On the motor shaft of a strain wave reducer sits the part that makes the wave. It springs a thin ball bearing oval and turns inside it at 2,000 rpm. Heights are from the bearing's lower face.

- Shaft: 8 mm, 3 mm key, 9.4 mm over bore and keyway. A shoulder and an end screw hold the part along the axis.
- Inner race: bore 30.892 to 30.900 mm, 32.5 mm outside, 6.2 mm wide. Thrust draws it downward, so it must always sit tight.
- The gear outside the bearing must move 0.21 mm out and in on the radius. Play takes up another 0.02 mm.
- Ball cage: its upper edge is at 6 mm, with a 33.4 mm bore. It must not climb out.
- The opening above is 43.4 mm wide.
- Input torque reaches 0.71 Nm.
- Service: a puller with two M4 screws, 22.5 mm apart.
- Quantity: 20,000 a year.

The wave and the play add up to 0.23 mm, so the seat is an oval that much over and under its mean radius: 31.37 by 30.45 mm. Its mean diameter is 30.91 mm, held within 0.008 mm. Against the race's bore every pair comes out 0.002 to 0.026 mm tight, which the thrust demands.

C45 bar is enough, since the balls run on the race and not on the cam. The part is turned; then the oval and the bore are finished in one holding, so that they share an axis. The keyway is broached.

At 0.71 Nm the key carries 178 N, under 15 MPa on its side over the part's 11.5 mm length. The hub is 16 mm across.

A 34 mm flange above the seat stops the race and overlaps the cage's inner edge by 0.3 mm, which keeps the cage in without another part. Two M4 holes beside the hub take the puller. They lie square to the keyway.

CAD program (CadQuery, mm):

```python
"""Cam. The oval's long axis and the keyway lie along X. The motor's shaft centres it, and an end screw holds it there."""

import cadquery as cq

WAVE = 0.21
BREAK = 0.15
EDGE = 0.3
RACE_W = 6.2
RACE_PLAY = 0.02
INNER_RACE_BORE = 30.9
CAM_PRESS = 0.01  # a light fit, 80 MPa in the race; the oval keys it
BALL_PLAY = 0.015  # across the grooves, of which the press fit leaves 0.01; set by the balls' grade
CAM_RISE = WAVE + BALL_PLAY + (RACE_PLAY - CAM_PRESS) / 2  # the oval over and under its mean radius: the wave and all play
FLANGE_D, FLANGE_TOP = 34, 7
HUB_D, HUB_TOP, HUB_FILLET = 16, 11.5, 0.8
SHAFT_D, KEY_W, KEY_TO = 8, 3, 5.4  # 8 H7 with a DIN 6885 keyway for the motor's shaft
PULLER_D = 4
PULLER_SINK_D = 4.3
PULLER_SPAN = 22.5
PULLER_HOLES = [(0, PULLER_SPAN / 2), (0, -PULLER_SPAN / 2)]

hub, seat = HUB_D / 2, (INNER_RACE_BORE + CAM_PRESS) / 2
cam = (
    cq.Workplane("XY")
    .ellipse(seat + CAM_RISE, seat - CAM_RISE)
    .extrude(RACE_W)
    .faces("<Z")
    .edges()
    .chamfer(EDGE)
)

# Flange, which stops the inner race and keeps the cage in, and hub
flange = (
    cq.Workplane("XZ")
    .moveTo(0, RACE_W)
    .lineTo(FLANGE_D / 2, RACE_W)
    .lineTo(FLANGE_D / 2, FLANGE_TOP - BREAK)
    .lineTo(FLANGE_D / 2 - BREAK, FLANGE_TOP)
    .lineTo(hub + HUB_FILLET, FLANGE_TOP)
    .tangentArcPoint((hub, FLANGE_TOP + HUB_FILLET), relative=False)
    .lineTo(hub, HUB_TOP - EDGE)
    .lineTo(hub - EDGE, HUB_TOP)
    .lineTo(0, HUB_TOP)
    .close()
    .revolve(360, (0, 0, 0), (0, 1, 0))
)
cam = cam.union(flange)

cam = cam.faces(">Z").workplane().cskHole(SHAFT_D, SHAFT_D + 2 * EDGE, 90)
cam = cam.faces("<Z").workplane().cskHole(SHAFT_D, SHAFT_D + 2 * EDGE, 90)
cam = cam.cut(cq.Workplane("XY").box(KEY_TO, KEY_W, HUB_TOP, centered=(False, True, False)))
cam = (
    cam.faces(">Z")
    .workplane(offset=FLANGE_TOP - HUB_TOP, origin=(0, 0, 0))
    .pushPoints(PULLER_HOLES)
    .cskHole(PULLER_D, PULLER_SINK_D, 90)
)

result = cam
```
